Once a month the user of a laser chiller takes out its 10 mm thick foam air filter by hand, and this part covers the air inlet and holds that filter. The inlet is 130 × 245 mm in a 1.5 mm panel; from its centre, an M4 thumb screw sits 137 mm up, and a shelf lies 126.5 mm down behind the panel, with its two front corners notched from 61.3 mm outwards, to 5.3 mm behind the panel's inner face. Two 3 mm studs stand 4.5 mm out from the opening's sides, 80.5 mm below the centre and 11 mm behind the panel's inner face, to catch the part when it tips out 10°. Openings may be 6 mm wide at most, to keep fingers from the fans, and heat-sink parts begin 11 mm behind the panel's outer face in the middle and 26 mm at the sides.

A shallow tray suits both jobs: its face carries the slots and its rim grips the foam. I cut and fold it from 1.5 mm 5052 aluminium, powder coated, 127 × 241 mm, which leaves 1.5 to 2 mm of play round it. The rim reaches 10 mm back, the filter's thickness.

Two columns of 29 slots, 54 × 4.5 mm at 7.94 mm pitch, give about 138 cm² of opening and leave 3.4 mm webs.

One screw is enough because the foot is held by shape. The side walls run down to heels on the shelf, and 3 mm toes drop into its notches behind the panel. With the screw out, the tray rocks on its heels. Hooks on the side walls then meet the studs at 10°, so it cannot fall out and is simply lifted off. A rounded 18 mm tab at the top takes the thumb screw.

The part in CadQuery (millimetres):

```python
"""Grille. A shallow tray; z = 0 is its inner face, level with the panel's outer face, and y runs up from the opening's centre.
The names in _Z are heights above the ground that the chiller stands on; CORE_Z is the opening's centre.
It stands on two heels, with a toe before each, and at full tilt two hooks hold it until it is lifted."""

import math

import cadquery as cq

T, BEND_R = 1.5, 1.5
BEND = T + BEND_R
M5_CLEAR = 5.5
CORE_Z = 158.5
OPENING_H = 245
GRILLE_W, GRILLE_H, TAB_W, THUMB_Z = 127, 241, 18, 295.5
SLOT_L, SLOT_W, SLOT_PITCH, SLOT_ROWS, SLOT_COLUMNS = 54, 4.5, 25.4 * 5 / 16, 29, 61.5
FILTER_T = 10
TOE_W = 3
TOE_L = 3
TOE_PLAY = 0.7
GRILLE_TILT = 10
SILL_Z, STAY_IN, STAY_UP, HOOK_W, HOOK_L = CORE_Z - OPENING_H / 2, 11, 42, 3, 7
BASE_H = 253
SHELF_Z = CORE_Z - BASE_H / 2


def folded(plane, half, reach):
    """A folded strip, a channel 2 * half wide over its walls, that goes reach each way along the plane's normal."""
    return (
        cq.Workplane(plane)
        .moveTo(half, -FILTER_T)
        .lineTo(half, T - BEND)
        .tangentArcPoint((half - BEND, T), relative=False)
        .lineTo(BEND - half, T)
        .tangentArcPoint((-half, T - BEND), relative=False)
        .lineTo(-half, -FILTER_T)
        .lineTo(T - half, -FILTER_T)
        .lineTo(T - half, -BEND_R)
        .tangentArcPoint((BEND - half, 0), relative=False)
        .lineTo(half - BEND, 0)
        .tangentArcPoint((half - T, -BEND_R), relative=False)
        .lineTo(half - T, -FILTER_T)
        .close()
        .extrude(reach, both=True)
    )


def air_slots():
    return (
        cq.Workplane("XY")
        .rarray(SLOT_COLUMNS, SLOT_PITCH, 2, SLOT_ROWS)
        .slot2D(SLOT_L, SLOT_W)
        .extrude(T)
    )


w, h, tab = GRILLE_W / 2, GRILLE_H / 2, THUMB_Z - CORE_Z
part = folded("XZ", w, h - BEND).union(folded("YZ", h, w - BEND))
part = part.cut(cq.Workplane("XY", origin=(0, h, 0)).box(TAB_W + 4, 2 * (BEND + T), 4 * FILTER_T))

thumb = (
    cq.Workplane("XY")
    .moveTo(-TAB_W / 2, tab - 22)
    .lineTo(-TAB_W / 2, tab)
    .threePointArc((0, tab + TAB_W / 2), (TAB_W / 2, tab))
    .lineTo(TAB_W / 2, tab - 22)
    .close()
    .extrude(T)
)
part = part.union(thumb)

heel, front = SHELF_Z - CORE_Z, -T - TOE_PLAY
tilt = math.radians(GRILLE_TILT)
arm = SILL_Z + STAY_UP + 2.5 - CORE_Z
catch = -T - (STAY_IN * math.cos(tilt) + STAY_UP * math.sin(tilt)) - 1.5
toe = [(BEND - h, front), (heel - TOE_L, front), (heel - TOE_L, front - TOE_W), (heel, front - TOE_W),
       (heel, -FILTER_T), (BEND - h, -FILTER_T)]
hook = [(arm + HOOK_L, -FILTER_T), (arm, -FILTER_T), (arm, catch), (arm - HOOK_L, catch),
        (arm - HOOK_L, catch - HOOK_W), (arm + HOOK_L, catch - HOOK_W)]
for x in (-w, w - T):
    for outline in (toe, hook):
        part = part.union(cq.Workplane("YZ", origin=(x, 0, 0)).polyline(outline).close().extrude(T))

part = part.cut(air_slots())
part = part.cut(cq.Workplane("XY", origin=(0, tab, 0)).circle(M5_CLEAR / 2).extrude(2 * T, both=True))

result = part
```
